On top of a gear reducer's housing is an opening, 128 mm across the shaft and 58 along it, through which a wheel's teeth are inspected. This part closes it.

- Seat: a flat pad, 165 x 100 mm, centred on the opening, with a 1 mm gasket.
- Screws: ten M6 with 10.5 mm heads. From the centre, in mm across and along: six at ±73 and -35, 0, +35; four at ±25 and ±42.
- A wheel 122 mm across and 40 wide turns under the opening's centre, its axis 52 mm below the pad. Keep 3 mm clear of it.
- A 94 x 54 mm rating plate is stuck on top and needs a flat place.
- It sees warm oil splash inside and dust outside, with no pressure.
- 4,000 a year, light and cheap.

The wheel stands 61 - 52 = 9 mm above the pad, so a flat lid would foul it and the cover has to be a hood. At this volume I die cast it in aluminium, with walls of about 3 mm and a 4 mm flange of 164 x 96 mm.

The hood is 107 x 68 mm at its foot. Its sides lean 8 degrees, which frees it from the die and still leaves a flat top just larger than the rating plate. Along the shaft the foot stops 8 mm short of the side screws' centres, which leaves room for their heads beside the 2 mm fillet.

The hood is 32.5 mm high, so the wheel has ample room. The underside is cast with 0.5 mm of stock and milled flat for the gasket, and ten 6.6 mm holes are drilled.

The model, in build123d:

```python
"""Cover."""

from functools import cache
from build123d import *

DIE_STOCK = 0.5
COVER = (164, 96, 9)
COVER_FLANGE = 4
COVER_WALL = 3
HOOD, HOOD_HEIGHT, HOOD_TAPER = (107, 68, 8), 32.5, 8
END_SCREWS, SIDE_SCREWS = [(x, s) for x in (-73, 73) for s in (-35, 0, 35)], [(x, s) for x in (-25, 25) for s in (-42, 42)]
COVER_SCREWS = END_SCREWS + SIDE_SCREWS
COVER_CLEAR = 6.6


@cache
def cover_casting():
    with BuildPart() as part:
        with BuildSketch(Plane.XY.offset(-DIE_STOCK)):
            RectangleRounded(*COVER)
        extrude(amount=COVER_FLANGE + DIE_STOCK, taper=2)
        with BuildSketch(Plane.XY.offset(COVER_FLANGE)):
            RectangleRounded(*HOOD)
        extrude(amount=HOOD_HEIGHT - COVER_FLANGE, taper=HOOD_TAPER)
        fillet(part.faces().filter_by(Plane.XY).sort_by(Axis.Z)[1].inner_wires()[0].edges() + part.edges().group_by(Axis.Z)[-1], 2)
        with BuildSketch(Plane.XY.offset(-DIE_STOCK)):
            RectangleRounded(*[size - 2 * COVER_WALL + 1.5 for size in HOOD[:2]], HOOD[2] - 1)
        extrude(amount=HOOD_HEIGHT - COVER_WALL + DIE_STOCK, taper=HOOD_TAPER, mode=Mode.SUBTRACT)
        fillet(part.faces().filter_by(Plane.XY).sort_by(Axis.Z)[-2].edges(), 1.5)
    return part.part


with BuildPart() as part:
    add(cover_casting())
    split(bisect_by=Plane.XY)
    with Locations(COVER_SCREWS):
        Hole(COVER_CLEAR / 2)

result = part.part
```
